- Turns three rollers round inside a hose pump on a spraying drone.
- Datum: the plate on which the pump stands, on the shaft's axis.
- Shaft: 8 mm, with a flat 3 mm from its axis that starts 7.6 mm above the plate and leaves a ledge there.
- Roller pins: steel, 6 mm, three evenly spaced at 22.9 mm radius, held by this piece alone at one end.
- The pump's floor is 3 mm above the plate, its round wall at 34 mm radius.
- The squeezed hose lies against that wall, from about 13 mm above the plate upward.
- Torque: 0.9 N m steady, 1.8 peak, at 500 rpm in either direction.
- Leaked spray liquid may reach it.
- 4,000 a year.

Everything this piece does lies in one plane, so it is a flat plate, laser-cut from 4.76 mm 6061-T6. It rests on the ledge of the shaft's flat and ends at 12.4 mm, below the hose.

The outline is a triangle with 9 mm corners, one round each pin. Its corners reach 29.9 mm from the axis, 4 mm short of the pump's wall, and leave 4 mm of metal outside each pin.

The pins stand on this plate alone, so their holes are reamed to 5.97 mm for a press fit that holds them upright. If one roller takes all of the peak torque, it pushes its pin sideways with 1.8 / 0.0229 = 79 N. The hose's squeeze adds an inward push, still to be measured.

A D-shaped hole, broached 0.03 mm clear of the shaft's round and flat, drives in both directions without a screw, and lets the carrier lift off when the pump is opened for a new hose. Its round is one true arc of 4.03 mm radius. Straight facets with their corners on that radius wouldn't slide onto the shaft: one that spans 19 degrees comes in to 3.98 mm from the axis, 0.02 mm inside the shaft's surface.

The part in build123d (millimetres):

```python
"""Roller carrier."""

import math
from collections import namedtuple
from build123d import *

LINK_T = 4.76
ROLLER_R = 22.9
CARRIER_Z = 7.6
ROLLER_PIN = 6
PITCH = {3: 0.5, 4: 0.7, 5: 0.8, 6: 1, 8: 1.25, 10: 1.5, 12: 1.5}  # M12 is a fine thread
CUT = Mode.SUBTRACT
ASIDE = Mode.PRIVATE
X, Y, Z = Vector(1, 0, 0), Vector(0, 1, 0), Vector(0, 0, 1)


def tan(degrees):
    return math.tan(math.radians(degrees))


def polar(r, degrees):
    return r * math.cos(math.radians(degrees)), r * math.sin(math.radians(degrees))


def ring(r, count, start=0):
    return [polar(r, start + 360 * k / count) for k in range(count)]


def point(frame, x, y, z):
    return (frame * Pos(x, y, z)).position


def way(frame, v):
    return point(frame, *v) - frame.position


def sketch(points, axis="z", at=0, inset=0, frame=Location()):
    """A face across an axis, through corners (a, b) or (a, b, radius), drawn in by inset."""
    flat = [Vector(p[0], p[1]) for p in points]
    sense = math.copysign(1, sum(a.cross(b).Z for a, b in zip(flat, flat[1:] + flat[:1])))
    lift = {"x": lambda v: Vector(at, v.X, v.Y), "y": lambda v: Vector(v.X, at, v.Y), "z": lambda v: Vector(v.X, v.Y, at)}[axis]
    corners = []
    for k, p in enumerate(flat):
        a, b = (p - flat[k - 1]).normalized(), (flat[(k + 1) % len(flat)] - p).normalized()
        p = p + (Z.cross(a) + Z.cross(b)) * (sense * inset / (1 + a.dot(b)))
        turn = math.atan2(a.cross(b).Z, a.dot(b))
        if len(points[k]) > 2 and points[k][2]:
            r = max(points[k][2] - inset * sense * math.copysign(1, turn), 0.3)
            reach = r * math.tan(abs(turn) / 2)
            corners.append([p - a * reach, p + (b - a).normalized() * (r / math.cos(turn / 2) - r), p + b * reach])
        else:
            corners.append([p])
    edges = []
    for here, there in zip(corners, corners[1:] + corners[:1]):
        if len(here) == 3:
            edges.append(Edge.make_three_point_arc(*map(lift, here)))
        if (here[-1] - there[0]).length > 1e-5:
            edges.append(Edge.make_line(lift(here[-1]), lift(there[0])))
    return frame * Face(Wire(edges))


def pad(points, axis, start, end, draft=0, inset=0, frame=Location(), mode=Mode.ADD):
    """Extrudes an outline along an axis from start to end, leaning in by the draft."""
    face = sketch(points, axis, start, inset, frame)
    if draft:
        return loft([face, sketch(points, axis, end, inset + abs(end - start) * tan(draft), frame)], ruled=True, mode=mode)
    return extrude(face, amount=abs(end - start), dir=way(frame, {"x": X, "y": Y, "z": Z}[axis] * (end - start)), mode=mode)


def turned(profile, frame=Location(), mode=Mode.ADD):
    """Revolves an outline of (radius, height) about the frame's z."""
    return revolve(sketch(profile, "y", frame=frame), Axis(frame.position, way(frame, Z)), mode=mode)


Bore = namedtuple("Bore", "at along d depth kind lead", defaults=["clear", 0])  # kind: clear, pilot, tap, ream or spot (flat bottom); lead: the chamfer at its mouth


def bore_solid(b):
    """A tapped hole stands at its major diameter, over the tap drill's run-out and point."""
    r, core = b.d / 2, (b.d - PITCH[b.d]) / 2 if b.kind == "tap" else b.d / 2
    run_out = [(core, b.depth), (core, b.depth + 2 * PITCH[b.d])] if b.kind == "tap" else []
    tip = (run_out[-1][1] if run_out else b.depth) + (0 if b.kind == "spot" else 0.6 * core)
    mouth = [(r + b.lead, 0), (r, b.lead)] if b.lead else [(r, 0)]
    return turned([(0, 0), *mouth, (r, b.depth), *run_out, (0, tip)], Plane(b.at, z_dir=b.along).location, ASIDE)


def drill(bores):
    if bores:
        add([bore_solid(b) for b in bores], mode=CUT)


CARRIER = [(*p, 9) for p in ring(ROLLER_R + 16, 3)]
DRIVE_R, DRIVE_FLAT = 4.03, 3.03  # from the axis, each 0.03 clear of the shaft


def carrier_drive():
    """The hole for the shaft with its flat: one true arc, since facets would cut into the shaft's round."""
    low, high = CARRIER_Z - 1, CARRIER_Z + LINK_T + 1
    with BuildPart() as drive:
        turned([(0, low), (DRIVE_R, low), (DRIVE_R, high), (0, high)])
        pad([(-8, -8), (-DRIVE_FLAT, -8), (-DRIVE_FLAT, 8), (-8, 8)], "z", low, high, mode=CUT)
    return drive.part


def carrier_holes():
    return [Bore((*p, CARRIER_Z + LINK_T), -Z, ROLLER_PIN - 0.03, LINK_T + 2, "ream") for p in ring(ROLLER_R, 3)]


with BuildPart() as carrier:
    pad(CARRIER, "z", CARRIER_Z, CARRIER_Z + LINK_T)
    add(carrier_drive(), mode=CUT)
    drill(carrier_holes())

result = carrier.part
```
